- Turning base of a humanoid's trunk.
- Datum: the turning axis and this part's underside.
- Below: a pulley 94 mm across with a 44 mm cable way. Eight M5 screws on a 65 mm circle pass through both into the bearing.
- A belt and a pinion centred 78.6 mm ahead run 0.5 mm under the datum face.
- On top: two bearing lugs with feet 12 × 54 mm, centred 65 mm to each side, with M5 threads 18 mm ahead of and behind the axis.
- Also on top: an actuator's foot, 32 × 24 mm, centred 68 mm ahead, with M5 threads 11 mm to each side. It pushes or pulls 1,300 N.
- Stop pegs on M6 screws hang below, 66.5 mm to each side, and take 600 N.
- Behind, 48 mm from the axis, a cover and a belt clamp attach by M3 screws at ±30 and ±12 mm.
- Needed: 10 a year.

Everything on top is bolted from below, yet the pinion passes half a millimetre under two of the bolts. So the six M5 heads sink into counterbores 5.2 mm deep. In a 10 mm plate that leaves 4.8 mm under each head.

The plate is milled from 6061-T6 from both sides, and the edge holes are drilled in a jig. Its outline follows the load points: 146 mm wide at the lugs, and narrowing towards the actuator's foot. Under a push the pulley supports it out to 47 mm, so 1,300 N acts on an overhang of 21 mm. Across the 112 mm width there, that is about 15 MPa. A pull lifts the plate off the pulley's rim, and the front two of the eight screws hold it, 30 mm ahead of the axis. The overhang is then 38 mm, and across the 135 mm left beside their holes that is about 22 MPa, less than a tenth of the alloy's yield strength.

The M6 threads for the stop screws run through the full 10 mm. The lugs' feet cover them, so the screws enter only 9 mm and don't press on the lugs. The M3 threads for cover and clamp go into the middle of the rear edge, which keeps the top clear. The 44 mm bore continues the cable way.

CAD program (build123d, mm):

```python
"""Turntable. Its underside is z = 0, the turning axis stands at x = 0, y = 22, and ahead is -y."""

import math
from functools import cache
from build123d import *

BACK = (0, 1, 0)
UP = (0, 0, 1)
DOWN = (0, 0, -1)
PITCH = {2.5: 0.45, 3: 0.5, 4: 0.7, 5: 0.8, 6: 1, 8: 1.25, 10: 1.5}
CLEAR = {2.5: 2.9, 3: 3.4, 4: 4.5, 5: 5.5, 6: 6.6, 10: 11}
COUNTERBORE = {3: 6, 4: 8, 5: 9.5}
WAIST_Y = 22
RING_PCD = (65, 105)
TABLE_T = 10
PITCH_LUG_X = 59
PITCH_LUG_T = 12
PITCH_LUG_BOLT = 18
RAM_FOOT = (-46, 1287)
REAR_SCREW_X = 30
UNDER = (Align.CENTER, Align.CENTER, Align.MAX)


def seat(at, way=UP, x=None):
    """A place whose z points along way."""
    return Location(Plane(at, z_dir=way, x_dir=x))


def ring_of(d, count, z=0, start=0):
    return [(d / 2 * math.cos(a := math.radians(start + k * 360 / count)), d / 2 * math.sin(a), z) for k in range(count)]


def placed(place, points):
    return [(place * Pos(p)).position for p in points]


def both(points):
    """A half outline and its mirror image."""
    return [*points, *((-p[0], *p[1:]) for p in reversed(points) if p[0])]


def outline(points, plane=Plane.XY):
    """A polygon; a third number rounds that corner."""
    with BuildSketch(plane) as sketch:
        Polygon(*(p[:2] for p in points), align=None)
        for x, y, radius in (p for p in points if len(p) > 2):
            fillet(sketch.vertices().sort_by_distance((x, y, 0))[0], radius)
    return sketch.sketch


def holes(d, depth, points, way=UP):
    """Holes into a face that looks along way."""
    with Locations(*(seat(p, way) for p in points)):
        Cylinder(d / 2, depth, align=UNDER, mode=Mode.SUBTRACT)


def tapped(m, depth, points, way=UP):
    """Blind threads, with the tap drill three pitches deeper."""
    holes(m, depth, points, way)
    holes(m - PITCH[m], depth + 3 * PITCH[m], points, way)


def sunk(m, depth, points, way=UP, deep=None):
    """Clearance holes with counterbores."""
    holes(CLEAR[m], depth, points, way)
    holes(COUNTERBORE[m], deep or m + 0.2, points, way)


TABLE_BACK = 70
WAIST_BORE = 44
LUG_BOLTS = [(s * (PITCH_LUG_X + PITCH_LUG_T / 2), WAIST_Y + j * PITCH_LUG_BOLT) for s in (1, -1) for j in (1, -1)]
STOP_R = 66.5
CLEVIS_BOLT = 11
BELT_CLAMP_SCREW = 12


@cache
def make_turntable():
    edge = PITCH_LUG_X + PITCH_LUG_T + 2
    with BuildPart() as table:
        extrude(outline(both([(20, RAM_FOOT[0] - 16, 10), (edge, -8, 10), (edge, 52, 10), (42, TABLE_BACK, 10)])), TABLE_T, dir=UP)
        holes(WAIST_BORE, TABLE_T, [(0, WAIST_Y, TABLE_T)])
        holes(6, TABLE_T, [(s * STOP_R, WAIST_Y, TABLE_T) for s in (1, -1)])
        holes(CLEAR[5], TABLE_T, placed(Pos(0, WAIST_Y, TABLE_T), ring_of(RING_PCD[0], 8, 0, 22.5)))
        sunk(5, TABLE_T, [(*p, 0) for p in LUG_BOLTS] + [(s * CLEVIS_BOLT, RAM_FOOT[0], 0) for s in (1, -1)], DOWN)
        tapped(3, 7, [(s * x, TABLE_BACK, TABLE_T / 2) for x in (REAR_SCREW_X, BELT_CLAMP_SCREW) for s in (1, -1)], BACK)
    return table.part


result = make_turntable()
```
